An operator swings a lifting head by hand about an upright axis, 90° to each side, and locks it every 30°. This fixed part gives the lock and the end stops their hold. It sits on a steel sleeve, 90 mm in outside diameter, whose top is 18.5 mm below the head's underside; a 124 mm flange turns 2.5 mm above the sleeve. The head carries a 10 mm locking pin, 76 mm from the axis, that reaches 26 mm below its underside, and on the opposite side a 12 mm stop pin, 96 mm from the axis, that reaches 30 mm below. A web of the head passes 105 mm from the axis. Pushing on the slab can bring 150 N·m.

Both jobs fit in one flat profile, laser-cut from 10 mm S355 and welded to the sleeve with its top flush. The weld is dressed, because the flange turns only 2.5 mm above it.

Seven 11 mm holes lie on the 76 mm radius, from −90° to +90°. The extra millimetre lets the pin drop in easily, at the price of about 0.4° of play each way. The pin enters by 7.5 mm, and 150 N·m loads it with 2 kN.

One half of the rim has a radius of 88 mm, where the stop pin passes freely. The other half is raised to 101 mm, still inside the web's path. Its two ends are cut 6 mm off the centre line, half the stop pin's diameter, so the pin meets them squarely at exactly 90°.

CAD program (CadQuery, mm):

```python
"""Swivel index plate. The origin lies on the upright axis, in the plate's underside, 28.5 mm below the head's underside; +z is up."""

import math
import cadquery as cq

PLATE = 10
WELD_GAP = 0.4  # on the diameter, where a boss is welded through a plate
SLEEVE_D = 90
INDEX_R = 76
INDEX_STEP = 30
INDEX_PIN = 10
INDEX_RIM = 88
STOP_RIM = 101
DOWEL = 12
INDEX_HOLE = INDEX_PIN + 1
HAND_RANGE = 90


def polar(radius, angle, centre=(0, 0)):
    return centre[0] + radius * math.cos(math.radians(angle)), centre[1] + radius * math.sin(math.radians(angle))


def stop_disc(swing):
    """A disc with a raised sector whose ends the stop dowel meets."""
    edge = 180 - swing
    tip = (DOWEL / 2 / math.sin(math.radians(edge)), 0)
    sector = (
        cq.Workplane("XY")
        .polyline([tip, polar(150, -edge, tip), (150, -150), (150, 150), polar(150, edge, tip)])
        .close()
        .extrude(PLATE)
        .intersect(cq.Workplane("XY").circle(STOP_RIM).extrude(PLATE))
    )
    return cq.Workplane("XY").circle(INDEX_RIM).extrude(PLATE).union(sector)


INDEX_HOLES = [polar(INDEX_R, angle) for angle in range(-HAND_RANGE, HAND_RANGE + 1, INDEX_STEP)]

plate = (
    stop_disc(HAND_RANGE)
    .faces(">Z")
    .workplane(origin=(0, 0, PLATE))
    .hole(SLEEVE_D + WELD_GAP)
    .pushPoints(INDEX_HOLES)
    .hole(INDEX_HOLE)
)

result = plate
```
